Heights here run from the underside of the gear's wheel. The gear turns on a 1 mm steel pin in a small servo, and the pin stands on a 2.4 mm post that ends at 2.8 mm; round the post, a 5.4 mm bridge reaches up to 0.75 mm. A nylon pinion of 11 teeth, module 0.25, 3.4 mm over the tips, drives it at 7.2 mm centres, up to 2.28 mm, with a reduction of 4.27. It drives a glass-filled nylon wheel of 27 teeth, module 0.4, 11.25 mm over the tips, also at 7.2 mm centres, from 6.5 to 9.05 mm, with a reduction of 3. Pressure angle is 20 degrees. That wheel's own hub overlaps this gear above 2.35 mm, outside a radius of 4.1 mm, and a thrust face lies at 9.15 mm. It carries 41 mN m at stall, 53 in a knock. 200,000 a year, greased.

This gear has to hang over the support of its own pin. Its underside is hollowed in two steps: a 6 mm bell over the bridge and a 2.9 mm cup, 2.9 mm deep, over the post. A cone on top thickens the 0.8 mm of wheel left over the bell. The pin still guides the gear over 5.85 mm of bore, with 0.04 mm of play.

The ratios give 47 teeth below and 9 above. The wheel's 1.9 mm face ends 0.45 mm under the neighbour's hub. A 4.8 mm hub then joins it to the pinion, 3 mm long.

At stall the pinion's teeth carry 41 / 1.8 = 23 N. Root stress is estimated at 44 MPa, too much for plain nylon and just inside the 45 I allow for acetal. In a knock it is 57, against 60, so both have to be tested. Acetal also pairs well with the plain nylon pinion that drives it. The glass in the wheel that it drives can wear its teeth, even in grease, so wear has to be tested too.

It is moulded with both sets of teeth and the bore in one mould half. Three sunk gates feed the plain face.

CAD program (build123d, mm):

```python
"""Second gear."""

from collections import namedtuple
from math import acos, cos, degrees, pi, radians, sin, tan
from build123d import *

LEAD_IN = 0.3
MOTOR_L = 15
MOTOR_REAR_Z = 1.4
Stage = namedtuple("Stage", "module pinion wheel centres face shift pinion_tip_d wheel_tip_d backlash")
STAGE_1 = Stage(0.3, 7, 38, 6.8, 0.8, 0.5, 2.9, 11.85, 0.03)
STAGE_2 = Stage(0.25, 11, 47, 7.2, 1.9, 0.25, 3.4, 11.95, 0.025)
STAGE_3 = Stage(0.4, 9, 27, STAGE_2.centres, 2.55, 0.25, 4.6, 11.25, 0.04)
STAGE_4 = Stage(0.6, 8, 21, 8.7, 3.7, 0.15, 6.2, 13.25, 0.04)
PRESSURE_ANGLE, TIP_CLEARANCE, ROOT_RISE = 20, 0.25, 0.5  # the last two in modules
FACE_ROOM = 0.25
WHEEL_GAP = 0.45  # between wheels that overlap; end play and rocking leave 0.1 of it
GATES, GATE_WELL_D, GATE_WELL_H = 3, 1.4, 0.2  # each gear is fed through a ring of pin gates, sunk where a face runs
GEAR_2_GATE_R = 4.2
PIN_B_D = 1
BORE_PLAY = 0.04
BORE_B_D = PIN_B_D + BORE_PLAY
DECK_T = 0.8
UNDER_DECK_Z = MOTOR_REAR_Z + MOTOR_L
DECK_Z = UNDER_DECK_Z + DECK_T
GEAR_1_Z = DECK_Z + FACE_ROOM
GEAR_2_Z = GEAR_1_Z + STAGE_1.face + WHEEL_GAP
GEAR_3_Z = GEAR_2_Z + STAGE_2.face + WHEEL_GAP
WHEEL_3_Z = GEAR_3_Z + STAGE_4.face + WHEEL_GAP
GEAR_TOP_Z = WHEEL_3_Z + STAGE_3.face
GEAR_2_H = GEAR_TOP_Z - GEAR_2_Z
GEAR_2_HUB_D, GEAR_2_CUP_D, GEAR_2_CUP_H = 4.8, 2.9, 2.9
BELL_D, BELL_BORE_D, BELL_H = 6.8, 6, 1.1  # the second wheel hangs round the bridge
BRIDGE_CHAMFER = 0.5
UP = (Align.CENTER, Align.CENTER, Align.MIN)
DOWN = (Align.CENTER, Align.CENTER, Align.MAX)


def level(z):
    return Plane.XY.offset(z)


def polar(r, angle):
    return r * cos(radians(angle)), r * sin(radians(angle))


def involute(angle):
    return tan(angle) - angle


def teeth(z, module, count, shift, tip_d, root_d, backlash=0.0):
    """Involute spur teeth with round roots, the first one on +X."""
    alpha = radians(PRESSURE_ANGLE)
    base, root, tip = module * count / 2 * cos(alpha), root_d / 2, tip_d / 2
    at_base = (pi / 2 + 2 * shift * tan(alpha) - backlash / module) / count + involute(alpha)
    foot = max(base, root + ROOT_RISE * module)
    radii = (foot, foot + 0.45 * (tip - foot), tip)
    flank = [(r, degrees(at_base - involute(acos(base / r)))) for r in radii]
    step, foot_angle = 360 / count, flank[0][1]
    with BuildSketch(level(z)) as gear:
        with BuildLine():
            for k in range(count):
                mid = k * step
                rise = [polar(r, mid - a) for r, a in flank]
                fall = [polar(r, mid + a) for r, a in flank]
                ThreePointArc(*rise)
                Line(rise[-1], fall[-1])
                ThreePointArc(*fall)
                ThreePointArc(fall[0], polar(root, mid + step / 2), polar(foot, mid + step - foot_angle))
        make_face()
    return gear.sketch


def root_d(stage, mate_tip_d):
    return 2 * (stage.centres - TIP_CLEARANCE * stage.module) - mate_tip_d


def pinion_teeth(z, stage):
    return teeth(z, stage.module, stage.pinion, stage.shift, stage.pinion_tip_d, root_d(stage, stage.wheel_tip_d))


def wheel_teeth(z, stage):
    """The wheel takes the shift that the centres leave, and all the backlash."""
    alpha, count = radians(PRESSURE_ANGLE), stage.pinion + stage.wheel
    working = acos(stage.module * count / 2 * cos(alpha) / stage.centres)
    shift = count * (involute(working) - involute(alpha)) / (2 * tan(alpha)) - stage.shift
    return teeth(z, stage.module, stage.wheel, shift, stage.wheel_tip_d, root_d(stage, stage.pinion_tip_d), stage.backlash)


def gate_wells(z, r):
    """Sunk into the face at z, so that the stubs of the gates stay below it."""
    with BuildPart() as wells:
        with Locations((0, 0, z)), PolarLocations(r, GATES):
            Cylinder(GATE_WELL_D / 2, 2 * GATE_WELL_H)
    return wells.part


hub_h = WHEEL_3_Z - WHEEL_GAP - GEAR_2_Z
with BuildPart() as gear:
    extrude(wheel_teeth(0, STAGE_2), amount=STAGE_2.face)
    with Locations((0, 0, STAGE_2.face)):
        Cone(BELL_D / 2, GEAR_2_HUB_D / 2, (BELL_D - GEAR_2_HUB_D) / 2, align=UP)
    Cylinder(GEAR_2_HUB_D / 2, hub_h, align=UP)
    extrude(pinion_teeth(hub_h, STAGE_3), amount=GEAR_2_H - hub_h)
    Cylinder(BELL_BORE_D / 2, BELL_H - BRIDGE_CHAMFER, align=UP, mode=Mode.SUBTRACT)
    with Locations((0, 0, BELL_H)):
        Cone(BELL_BORE_D / 2, BELL_BORE_D / 2 - BRIDGE_CHAMFER, BRIDGE_CHAMFER, align=DOWN, mode=Mode.SUBTRACT)
    Cylinder(GEAR_2_CUP_D / 2, GEAR_2_CUP_H, align=UP, mode=Mode.SUBTRACT)
    Cylinder(BORE_B_D / 2, GEAR_2_H, align=UP, mode=Mode.SUBTRACT)
    with Locations((0, 0, GEAR_2_CUP_H)):
        Cone(BORE_B_D / 2 + LEAD_IN, BORE_B_D / 2, LEAD_IN, align=UP, mode=Mode.SUBTRACT)
    add(gate_wells(0, GEAR_2_GATE_R), mode=Mode.SUBTRACT)

result = gear.part
```
